Chips and coolant must be kept out of the wedge mechanism in the middle of a chuck while 45 mm bar passes through. Depths are from the chuck's front face.

- Body: recess 82 mm in diameter and 7 mm deep, then a 56 mm hole. Four M5 threads on 69 mm, midway between the jaws, start 7 mm deep.
- Sliding plunger: 56 mm bore, front end 22 mm deep with the chuck open and 38 mm shut.
- A draw nut inside it comes forward to 42.8 mm deep.
- Four jaws, 37 mm wide, each with a low step 7.2 mm deep. The step runs from 32 to 38 mm radius open, and from 28.3 to 34.3 mm shut.
- Top jaws, screwed to these four, reach in over the cover to 21.5 mm radius open, 2.1 mm above the face.
- Removed whenever the stroke is set.
- 1,200 a year; no load but chips and bar ends.

The cover must overlap parts that move, without touching them. It is C45 turned from hollow bar, then flatted, drilled and blackened.

A sleeve of 55.8 mm outside diameter reaches 42 mm deep. That is 0.8 mm short of the draw nut when open, and still 4 mm inside the plunger when shut. The gap to the plunger is 0.1 mm all round, but only while the cover sits true, so the flange fits its recess closely. At 81.8 mm the flange could shift 0.12 mm toward a jaw, where the flats leave it no rim to bear on, and the plunger has 0.03 mm of play, so the two could touch. At 81.94 mm it can shift only 0.037 mm, which leaves a gap of at least 0.03 mm. The bore is 52 mm with a chamfer at each end to lead bar in, which leaves a 1.9 mm wall. Such a thin sleeve has to be held in soft jaws for turning.

The flange is 81.94 mm in diameter and 7 mm thick. Four flats, 67 mm across, lie 33.5 mm from the axis. They lap the jaw steps by 1.5 mm open and 5.2 mm shut, and stay at least 0.8 mm from the end of each step. The gaps at the steps and the plunger hold back chips but are no seal: some coolant will seep in, and regular greasing through the jaws' nipples must flush it out. So the need to keep coolant out is missed. A seal on the cover can't cure this: with the chuck open the steps give it only 1.5 mm to bear on, and the jaws' slots let coolant in beyond the cover. The lead engineer must choose between accepting the seepage, with regular greasing, and having the jaws and body redrawn to take seals.

Four M5 button-head screws sit in 3 mm counterbores, just below the face, so the cover comes off from the front once the top jaws are removed.

The part in CadQuery (millimetres):

```python
"""Chip cover."""

import cadquery as cq

JAWS = 4
BETWEEN = 180 / JAWS  # degrees from a jaw to the holes between the jaws
EDGE, LEAD_IN = 0.5, 1  # chamfers
BORE = 52
COVER_D, COVER_T, COVER_FLATS, COVER_PLAY = 82, 7, 67, 0.06  # the close flange keeps the sleeve off the plunger
SLEEVE_D, COVER_L, SLEEVE_PLAY = 56, 42, 0.2
COVER_PCD = 69
COVER_HOLE, COVER_CBORE, COVER_SEAT = 5.5, 10, 3

rim, sleeve = (COVER_D - COVER_PLAY) / 2, (SLEEVE_D - SLEEVE_PLAY) / 2
half = [
    (BORE / 2 + EDGE, 0),
    (BORE / 2, -EDGE),
    (BORE / 2, -COVER_L + LEAD_IN),
    (BORE / 2 + LEAD_IN, -COVER_L),  # leads bar in; the square outer edge scrapes the plunger's bore
    (sleeve, -COVER_L),
    (sleeve, -COVER_T),
    (rim - EDGE, -COVER_T),
    (rim, -COVER_T + EDGE),
    (rim, -EDGE),
    (rim - EDGE, 0),
]
flats = cq.Workplane("XY", origin=(0, 0, -COVER_L)).box(
    COVER_FLATS, COVER_FLATS, COVER_L, centered=(True, True, False)
)
cover = (
    cq.Workplane("XZ")
    .polyline(half)
    .close()
    .revolve(360, (0, 0, 0), (0, 1, 0))
    .intersect(flats)  # the flats lap the master jaws' steps
    .faces(">Z")
    .workplane(origin=(0, 0, 0))
    .polarArray(COVER_PCD / 2, BETWEEN, 360, JAWS)
    .cboreHole(COVER_HOLE, COVER_CBORE, COVER_SEAT)
)

result = cover
```
